We need the large gear in the base drive of a welding robot, 400 a year. It passes the motor's torque to a hollow 31.54:1 reducer: 30 N m at peak, at up to 1,200 rev/min, in grease.

Take heights from the top face of the reducer's input flange.

- Flange: 95.97 mm across, six M5 threads on an 82 mm circle, bore 50 mm.
- Pinion: module 1.5, 24 teeth, from 0 to 16, axis 81 mm away.
- Upper bearing: 60 × 78 × 10 mm, its inner ring from 18 to 28.
- Housing: 136 mm bore up to 18.
- A fixed 45 mm tube runs up the middle.

Our shop can't grind teeth. Expect 0.12 mm of run-out between the pair after hardening. The mesh must never bind, yet lost motion at the reducer's output should stay under half a minute of arc.

An 81 mm centre distance with a 24-tooth pinion of module 1.5 leaves 84 teeth. The tips measure 129 mm and clear the housing by 3.5 mm. The teeth are 14 mm wide, inside the pinion's 16. At 30 N m the tooth force is 30/0.063 = 476 N, about 53 MPa at the root, so strength is easy. Wear decides for 16MnCr5, hobbed and case-hardened.

Each gear is cut 0.07 mm thin. Together that gives 0.14/(2 tan 20°) = 0.19 mm of radial room for 0.12 of run-out. The lost motion is 0.14/63 rad, or 7.6 minutes, which the reducer divides down to a quarter of a minute.

A 2 mm deep recess of 96 mm centres the gear on the flange. The M5 heads sink into counterbores, outside the 66 mm shoulder that carries the bearing. The 60.01 mm journal and the recess are ground after hardening, so gear and bearing share one axis.

The part in build123d (millimetres):

```python
"""Centre gear. The top face of the reducer's input flange lies at Z = 264."""

import math
from typing import NamedTuple
from build123d import *

HERE = Location()
LEAD_IN = 0.5  # chamfer on seats and spigots
PRESS = 0.01
PITCH = {3: 0.5, 4: 0.7, 5: 0.8, 6: 1, 8: 1.25, 10: 1.5, 12: 1.75, 16: 2}
CLEARANCE = {3: 3.4, 4: 4.5, 5: 5.5, 6: 6.6, 8: 9, 10: 11, 12: 13.5, 16: 18}
COUNTERBORE = {3: 6, 4: 8, 5: 9.5, 6: 11, 8: 15, 10: 18, 12: 20, 16: 28}


class Screws(NamedTuple):
    """A set of like screws. Each place is where a head bears, Z out of the work; grip is what it clamps, sunk its counterbore."""
    size: int
    length: float
    grip: float
    places: list
    sunk: float = 0

    def on(self, frame):
        return self._replace(places=[frame * place for place in self.places])

    @property
    def thread_end(self):
        return self.length + 2 * PITCH[self.size]

    @property
    def drill_end(self):
        return self.length + 4 * PITCH[self.size]


class Round(NamedTuple):
    """A turned shape: (diameter, height) corners of its outside and its bore, both from the low end up."""
    outside: list
    inside: list = []
    edge: float = LEAD_IN


def sin(angle):
    return math.sin(math.radians(angle))


def cos(angle):
    return math.cos(math.radians(angle))


def steps(start, *lands):
    """Corners of a stepped shaft or bore from (diameter, end) lands."""
    corners = []
    for diameter, end in lands:
        corners += [(diameter, start), (diameter, end)]
        start = end
    return corners


def circle_of(pcd, angles, height, way=HERE):
    """Places on a pitch circle: so many evenly, half a step off X, or at the angles given."""
    if isinstance(angles, int):
        angles = [360 * (k + 0.5) / angles for k in range(angles)]
    return [Pos(pcd / 2 * cos(a), pcd / 2 * sin(a), height) * way for a in angles]


def section_of(shape):
    """The closed half section of a Round as (radius, height), its square outer edges broken."""
    bore = shape.inside or [(0, shape.outside[0][1]), (0, shape.outside[-1][1])]
    corners = [Vector(d / 2, z) for d, z in shape.outside + bore[::-1]]
    out = []
    for before, corner, after in zip(corners[-1:] + corners, corners, corners[1:] + corners):
        a, b = corner - before, after - corner
        if shape.edge and corner.X > 0 and a.normalized().cross(b.normalized()).Z > 0.9:
            cut = min(shape.edge, 0.4 * a.length, 0.4 * b.length)
            out += [corner - a.normalized() * cut, corner + b.normalized() * cut]
        else:
            out.append(corner)
    return [(p.X, p.Y) for p in out]


def spun(section, at=HERE):
    """The solid that a (radius, height) section sweeps about Z."""
    return Solid.revolve(Face(Wire.make_polygon([(r, 0, z) for r, z in section])), 360, Axis.Z).moved(at)


def turn(shape, at=HERE, mode=Mode.ADD):
    """Revolves a Round."""
    with BuildSketch(Plane.XZ) as section:
        Polygon(*section_of(shape), align=None)
    revolve(section.sketch.moved(at), Axis.Z.located(at), mode=mode)


def clear(*sets):
    """Clearance holes and counterbores for screws."""
    for s in sets:
        r, head = CLEARANCE[s.size] / 2, COUNTERBORE[s.size] / 2
        mouth = [(r, 0), (head, 0), (head, s.sunk), (0, s.sunk)] if s.sunk else [(r, 0), (0, 0)]
        add([spun([(0, -s.grip), (r, -s.grip), *mouth], place) for place in s.places], mode=Mode.SUBTRACT)


class Gear(NamedTuple):
    module: float
    teeth: int
    low: float
    high: float
    backlash: float

    @property
    def pitch(self):
        return self.module * self.teeth

    @property
    def tip(self):
        return self.module * (self.teeth + 2)


J1_WHEEL = Gear(1.5, 84, 265, 279, 0.07)
GEAR_ROOM_TOP = 282
WHEEL_BEARING = (60, 78, 10)
WHEEL_BEARING_TOP = GEAR_ROOM_TOP + WHEEL_BEARING[2]


def tooth_half_angle(radius, module, teeth, backlash, shift=0):
    """Half the angle that an involute tooth of 20 degrees fills at a radius."""
    def involute(r):
        a = math.acos(min(module * teeth / 2 * cos(20) / r, 1))
        return math.tan(a) - a
    thickness = module * (math.pi / 2 + 2 * shift * sin(20) / cos(20)) - backlash
    return math.degrees(thickness / (module * teeth) + involute(module * teeth / 2) - involute(radius))


def hob(gear):
    """Inside BuildPart: cuts the tooth gaps, with a tooth on X."""
    root, outer = gear.pitch / 2 - 1.25 * gear.module, gear.tip / 2 + 0.05
    start = max(gear.pitch / 2 * cos(20), root + 0.2 * gear.module)
    flank = [(r, 180 / gear.teeth - tooth_half_angle(r, gear.module, gear.teeth, gear.backlash)) for r in (start, (start + outer) / 2, outer)]
    left, right = ([(r * cos(a), side * r * sin(a)) for r, a in [(root, 0.8 * flank[0][1]), *flank]] for side in (1, -1))
    with BuildSketch() as gap:
        with BuildLine():
            Polyline(left[1], left[0], right[0], right[1])
            ThreePointArc(*right[1:])
            Polyline(right[-1], (outer + 1, 0), left[-1])
            ThreePointArc(*left[:0:-1])
        make_face()
    with BuildSketch(Plane.XY.offset(gear.low)) as gaps:
        with PolarLocations(0, gear.teeth, 180 / gear.teeth):
            add(gap.sketch)
    extrude(gaps.sketch, gear.high - gear.low, dir=(0, 0, 1), mode=Mode.SUBTRACT)


J1_INPUT_FLANGE, J1_INPUT_TOP = 96, 264
CENTRE_GEAR = Round(steps(J1_INPUT_TOP - 2, (110, J1_WHEEL.low), (J1_WHEEL.tip, J1_WHEEL.high), (66, GEAR_ROOM_TOP), (WHEEL_BEARING[0] + PRESS, WHEEL_BEARING_TOP)),
                    steps(J1_INPUT_TOP - 2, (J1_INPUT_FLANGE, J1_INPUT_TOP), (50, WHEEL_BEARING_TOP)))
CENTRE_GEAR_SCREWS = Screws(5, 16, 9, circle_of(82, 6, J1_INPUT_TOP + 9), 6.5)

with BuildPart() as gear:
    turn(CENTRE_GEAR)
    clear(CENTRE_GEAR_SCREWS)
    hob(J1_WHEEL)

result = gear.part
```
